This panel closes one side of a site robot's nose, beside a steered front wheel that throws wet concrete at it. Distances run forward and down from its top rear corner. In front it laps the return of the front panel, which spans 381 to 413 mm forward and 0 to 200 mm down. Behind, it laps the return of the flank panel, 0 to 33 mm forward and 0 to 413 mm down. Between them the front axle passes under the panel: its beam, 143 to 203 mm forward, rocks up to 212 mm down, and its tie rod swings back to about 50 mm forward. M4 nuts wait in these returns at 395 forward and 30 and 175 down, and at 19 forward and 30 and 360 down; any of them may stand 2 mm out of place. A lid's seal rests on the top edge. The same panel must serve left and right, which makes 240 a year, and it comes off for service.

Nothing here needs a fold, because both neighbours already offer flat returns to lap. The panel is therefore a flat laser-cut sheet of 1.5 mm DC01, powder-coated, and turning it over makes the other hand.

The main field is 411 mm long and 200 mm high. At the rear a tail 34 mm wide runs down to 413 mm and covers the whole flank return, with a sloping step between the two. The main field's lower edge runs straight across at 200 mm down, which clears the axle's beam by 12 mm. A notch over the beam, 64 mm wide and 70 mm high, would serve nothing and would let thrown concrete in to the axle spring behind.

The four holes are 8 mm for M4 screws, which gives the 2 mm of float each way that the nuts need. A normal 4.5 mm hole would bind. Washers of 12 mm cover the holes. The top edge is straight, so the seal bears along all of it.

The model, in FreeCAD:

```python
"""Nose side, drawn from the robot's origin: the panel's top rear corner is at (-727, 680), forward is -x and down is -y."""

import FreeCAD as App
import Part
from FreeCAD import Vector

SKIN = 1.5
NOSE_X = -1160
NOSE_END = -727
NOSE_Z = 480
NOSE_CHAMFER = 20
PANEL_TOP = 680
SKIRT_LOW = 267
NOSE_SCREWS = [(-1122, 505), (-1122, 650), (-746, 320), (-746, 650)]
PANEL_HOLE = 8


def outline(*corners):
    """A closed outline through (x, y); a third number rounds that corner."""
    points = [Vector(*c[:2], 0) for c in corners]
    plate = Part.Face(Part.makePolygon(points + points[:1])).extrude(Vector(0, 0, SKIN))
    for point, corner in zip(points, corners):
        if len(corner) == 3:
            middle = point + Vector(0, 0, SKIN / 2)
            edges = [e for e in plate.Edges if (e.CenterOfMass - middle).Length < 0.01]
            plate = plate.makeFillet(corner[2], edges)
    return plate


def holes(d, points):
    """Holes square to the plane: right through."""
    return [Part.makeCylinder(d / 2, SKIN + 2, Vector(*p, -1)) for p in points]


x = NOSE_X + NOSE_CHAMFER + 2
piece = outline((x, PANEL_TOP), (x, NOSE_Z, 2), (-790, NOSE_Z, 10), (NOSE_END - 34, 430, 10),
                (NOSE_END - 34, SKIRT_LOW, 2), (NOSE_END, SKIRT_LOW), (NOSE_END, PANEL_TOP))
piece = piece.cut(holes(PANEL_HOLE, NOSE_SCREWS))

result = piece
Part.show(result)
```
